Under the camera head, four pillars hold a table above a foot, and a slip ring with its leads hangs in the middle. Rain and hose water must not reach them. Enclose that gap.

The foot's top face is the datum; the table's underside is 60 mm above it. Each has a round spigot, 113.5 mm in diameter and 4 mm long, that points into the gap. The pillars are 16 mm thick on a 144 mm circle, so 128 mm is free between them. They alone carry the head and set the table level, and your part must not take over any of that. Liquid gasket is used at both joints. Twenty a year.

A plain ring of tube is enough, as it carries nothing. It is 6061-T6, 120 mm outside with a 3 mm wall, sawn to length and powder coated. The 114 mm bore slips over both spigots with 0.25 mm all round. They centre it, and water would have to turn a corner behind the gasket to get in. Outside, 4 mm is left to each pillar. Extruded tube of this size may be some 0.6 mm off in diameter, which is more than the 0.5 mm of play on the spigots. So the bore is measured after sawing, and where it is under 114 mm, both ends are turned out to 114 mm, 5 mm deep, before coating.

The length is the size that matters most. At 59.5 mm the ring is half a millimetre shorter than the gap, so the table comes to rest on the pillars and not on the ring. The gasket fills the half millimetre. A ring of 60 mm or a little over could hold the table off a pillar and tilt the head.

The part in build123d (millimetres):

```python
"""Pedestal sleeve."""

from build123d import *

PILLAR_H = 60
SLEEVE_D = 120
SLEEVE_WALL = 3


def outline(points, plane=Plane.XY):
    """A face through (u, v) or (u, v, corner radius)."""
    if sum(a[0] * b[1] - b[0] * a[1] for a, b in zip(points, [*points[1:], points[0]])) < 0:
        points = points[::-1]
    with BuildSketch() as sketch:
        Polygon(*[p[:2] for p in points], align=None)
        for u, v, *radius in points:
            if radius:
                fillet(sketch.vertices().sort_by_distance((u, v, 0))[0], radius[0])
    return plane * sketch.sketch


def half_section(points):
    """The profile of a turned piece through (r, z) or (r, z, chamfer)."""
    corners = []
    for k, (r, z, *chamfered) in enumerate(points):
        if not chamfered:
            corners.append((r, z))
            continue
        for other in (points[k - 1], points[(k + 1) % len(points)]):
            way = (Vector(*other[:2]) - Vector(r, z)).normalized() * chamfered[0]
            corners.append((r + way.X, z + way.Y))
    return outline(corners, Plane.XZ)


bore = SLEEVE_D - 2 * SLEEVE_WALL
outside = SLEEVE_D
z0 = 0
z1 = PILLAR_H - 0.5

with BuildPart() as part:
    revolve(half_section([(bore / 2, z0), (outside / 2, z0), (outside / 2, z1), (bore / 2, z1)]), Axis.Z)

result = part.part
```
